Between the height slide and the weaving head of a welding carriage sits an arm with two joints. The first sets the torch's lead angle, often and without tools. The second is the axis on which the head tilts.

Distances in mm from the first joint's axis:
- Slide: a fixed stub, 13.95 across and 18.1 long, with a cap screwed on its end. Beside it a 5 mm pin stands 3 out of the slide's face, 15 from the axis, toward the head.
- The lead angle must end at 20° each way
- Head: a clamp with a 14 bore, 14 thick, between 43.5 and 57.5. Its axis crosses the first at a right angle, 9 from the slide's face. An M4 screw and cap keep it on.
- Hand lever available: 60 long, with an M6 x 20 stud
- Each joint carries up to 7 N m

300 arms a year, for use near spatter.

One joint must be clamped by the arm and the other is clamped by the head, so the arm is a slit clamp at one end and a stub at the other. It is milled from 6061, 18 thick and 22 high.

The 14 mm bore is open to the tail through a 1.5 mm slit. The lever's stud crosses the slit 11.5 mm behind the axis: clear hole in one half, M6 thread in the other. A hand on the lever gives about 2.5 kN. The bore lies nearer the closed end than the screw does and sees about twice that: 0.15 × 5 kN × 14 mm = 10.5 N m, against 7.

The slide's pin runs in a curved slot, 6 wide and 3.5 deep, at 15 mm radius. The slot is shortened for its 0.5 mm of side play, so the pin stops the arm at 20°.

The stub is 13.95 mm and 14.1 long, so its cap leaves a slack clamp 0.1 mm. It sees 26 MPa at 7 N m.

The part in OpenSCAD (millimetres):

```openscad
/*
Head arm. The lever clamps its slit end on the slide for the lead angle; its own stub is the tilt axis.

z runs along the tilt axis toward the head. The first joint's axis runs along x at z = -57.5; the slide's face lies at x = -9.
*/

$fn = 96;

M4_PITCH = 0.7;
M4_CORE = 3.3;
M6_CLEAR = 6.6;
RUN = 0.05;
LEAD_IN = 0.5;
EDGE_BREAK = 1;
END_PLAY = 0.1;
STUB_D = 14;
LEAD_RANGE = 20;
LEAD_PIN_R = 15;
LEAD_PIN_D = 5;
LEAD_PIN_OUT = 3;
ARM_W = 18;
ARM_T = 22;
ARM_REACH = 57.5;
ARM_TAIL = 18.5;
LEVER_AT = 11.5;
SLIT = 1.5;
TILT_T = 14;
TOE_R = 6;
HEEL_R = 2;
eps = 0.01;

end = -ARM_REACH - ARM_TAIL;
sweep_angle = LEAD_RANGE - 0.5 / LEAD_PIN_R * 180 / PI;

function polar(r, a) = [r * cos(a), r * sin(a)];

// A hole down from z = 0, with a chamfer of lead at the mouth.
module hole(d, depth, lead = 0) {
    translate([0, 0, -depth])
        cylinder(d = d, h = depth + eps);
    if (lead > 0)
        translate([0, 0, -lead])
            cylinder(r1 = d / 2, r2 = d / 2 + lead + eps, h = lead + eps);
}

// Thread at the major diameter; the core hole runs on for three pitches.
module tapped(m, core, pitch, depth) {
    hole(m, depth);
    hole(core, depth + 3 * pitch);
}

// A slot of width w along an arc of radius r, to either side of +y.
module slot_arc(r, half_angle, w, steps = 24) {
    a0 = 90 - half_angle;
    a1 = 90 + half_angle;
    polygon(concat(
        [for (i = [1 : steps - 1]) polar(r + w / 2, a0 + (a1 - a0) * i / steps)],
        [for (i = [0 : 48]) polar(r, a1) + polar(w / 2, a1 + 180 * i / 48)],
        [for (i = [1 : steps - 1]) polar(r - w / 2, a1 - (a1 - a0) * i / steps)],
        [for (i = [0 : 48]) polar(r, a0) + polar(w / 2, a0 + 180 + 180 * i / 48)]
    ));
}

// The arm's side, y across and z up.
module side(inset = 0) {
    hull() {
        translate([ARM_T / 2 - TOE_R, end + TOE_R])
            circle(r = TOE_R - inset);
        translate([-ARM_T / 2 + HEEL_R, end + HEEL_R])
            circle(r = HEEL_R - inset);
        translate([-ARM_T / 2 + inset, -TILT_T - inset - 1])
            square([ARM_T - 2 * inset, 1]);
    }
}

module body() {
    rotate([90, 0, 90])
        hull() {
            linear_extrude(ARM_W - 2 * EDGE_BREAK, center = true)
                side();
            linear_extrude(ARM_W, center = true)
                side(EDGE_BREAK);
        }
}

module stub() {
    r = (STUB_D - RUN) / 2;
    rotate_extrude()
        polygon([
            [0, -TILT_T - 1],
            [r, -TILT_T - 1],
            [r, END_PLAY - LEAD_IN],
            [r - LEAD_IN, END_PLAY],
            [0, END_PLAY]
        ]);
}

difference() {
    union() {
        body();
        stub();
    }

    translate([0, 0, END_PLAY])
        tapped(4, M4_CORE, M4_PITCH, 10);

    translate([-ARM_W / 2, 0, -ARM_REACH])
        rotate([0, -90, 0])
            hole(STUB_D, ARM_W + eps, LEAD_IN);

    translate([-ARM_W / 2 - eps, 0, -ARM_REACH])
        rotate([90, 0, 90])
            linear_extrude(LEAD_PIN_OUT + 0.5 + eps)
                slot_arc(LEAD_PIN_R, sweep_angle, LEAD_PIN_D + 1);

    translate([-ARM_W / 2 - eps, -SLIT / 2, end - eps])
        cube([ARM_W + 2 * eps, SLIT, ARM_TAIL + eps]);

    translate([0, -ARM_T / 2, -ARM_REACH - LEVER_AT])
        rotate([90, 0, 0])
            hole(M6_CLEAR, ARM_T / 2);
    translate([0, 0, -ARM_REACH - LEVER_AT])
        rotate([90, 0, 0])
            hole(6, ARM_T / 2 + eps);  // M6
}
```
